Two battery packs and an electrics tray in a boat's dry bay share this cross beam, which also stiffens the 2.28 mm hull bottom on which it stands. It is welded between side plates 990.5 apart. From the beam's centre, M8 screws for the packs come down 18 aft, at 32 and 358 to each side. M8 pillars for the tray stand 18 forward, at 270 to each side. All of them seat 39.6 above the hull floor, level with neighbouring beams. Each pack weighs 15 kg and rests half its weight here. Water pushes the bottom up against the beam with about 450 N. Bilge water must be able to pass toward a pump further forward. Sixty are needed a year.

With the seats at 39.6 mm, a stock tube 38.1 high plus the 1.5 mm heads of rivet nuts meets the height without machining. I take 63.5 × 38.1 × 3 in 6061 and saw it to 990.5. The width is there for the two rows of nuts: at 18 mm off centre, their 15 mm heads end 6 mm inside the tube's edge. Six 11 mm holes go through the top wall only. The nuts are closed-ended, and their 22 mm bodies fit the 32 mm inside. Strength is no issue: 450 N spread over 0.99 m gives 56 N m, and over 7,040 mm³ that is 8 MPa. Two 16 mm holes pass through both side walls, 100 mm either side of the centre, with their lower edges 4 mm above the hull floor. Water shallower than that stays behind the beam.

The model, in build123d:

```python
"""Aft beam. The origin is the middle of its top face, 38.1 above the hull floor; x runs aft, z up."""

from build123d import *

PORT, STARBOARD = SIDES = (-1, 1)
HALF_GAP = 500
PLATE = 4.76
TUBE_WALL = 3
INNER = HALF_GAP - PLATE  # inboard face of a side plate
NUT_HOLE = 11
BEAM_WIDTH, BEAM_HEIGHT, BEAM_XS, LIMBER, LIMBER_Y = 63.5, 38.1, (1655, 1800, 2012, 2202), 16, 100
PACK_XS = (2030, 2202)
PACK_Y = 195
PACK_EARS = 326
DRIVE_XS, FOOT_YS, PILLAR_XS, PILLAR_Y, PUMP_EARS = (1655, 1783), (330, 380), (1812, 1994), 270, 80
PACK_NUTS = [(x, s * PACK_Y + e * PACK_EARS / 2) for s in SIDES for x in PACK_XS for e in SIDES]
FOOT_NUTS = [(x, s * y) for s in SIDES for x in DRIVE_XS for y in FOOT_YS]
PILLAR_NUTS = [(x, s * PILLAR_Y) for s in SIDES for x in PILLAR_XS]
PUMP_NUTS = [(DRIVE_XS[0], s * PUMP_EARS / 2) for s in SIDES]
BEAM_NUTS = PACK_NUTS + FOOT_NUTS + PILLAR_NUTS + PUMP_NUTS
HANGING = (Align.CENTER, Align.CENTER, Align.MAX)


def aim(at, z_dir, x_dir=(1, 0, 0)):
    return Location(Plane(origin=at, x_dir=x_dir, z_dir=z_dir))


def beam_holes(k):
    """For its rivet nuts, and for bilge water to pass to the pump."""
    nuts = [(Pos(x - BEAM_XS[k], y), NUT_HOLE, TUBE_WALL) for x, y in BEAM_NUTS if abs(x - BEAM_XS[k]) < BEAM_WIDTH / 2]
    return nuts + [(aim((BEAM_WIDTH / 2, s * LIMBER_Y, TUBE_WALL + 1 + LIMBER / 2 - BEAM_HEIGHT), (1, 0, 0), (0, 1, 0)), LIMBER, BEAM_WIDTH) for s in SIDES]


width = BEAM_WIDTH
height = BEAM_HEIGHT
holes = beam_holes(2)
half = INNER

with BuildPart() as piece:
    Box(width, 2 * half, height, align=HANGING)
    with Locations((0, 0, -TUBE_WALL)):
        Box(width - 2 * TUBE_WALL, 2 * half, height - 2 * TUBE_WALL, align=HANGING, mode=Mode.SUBTRACT)
    for place, d, depth in holes:
        with Locations(place):
            Hole(d / 2, depth)

result = piece.part
```
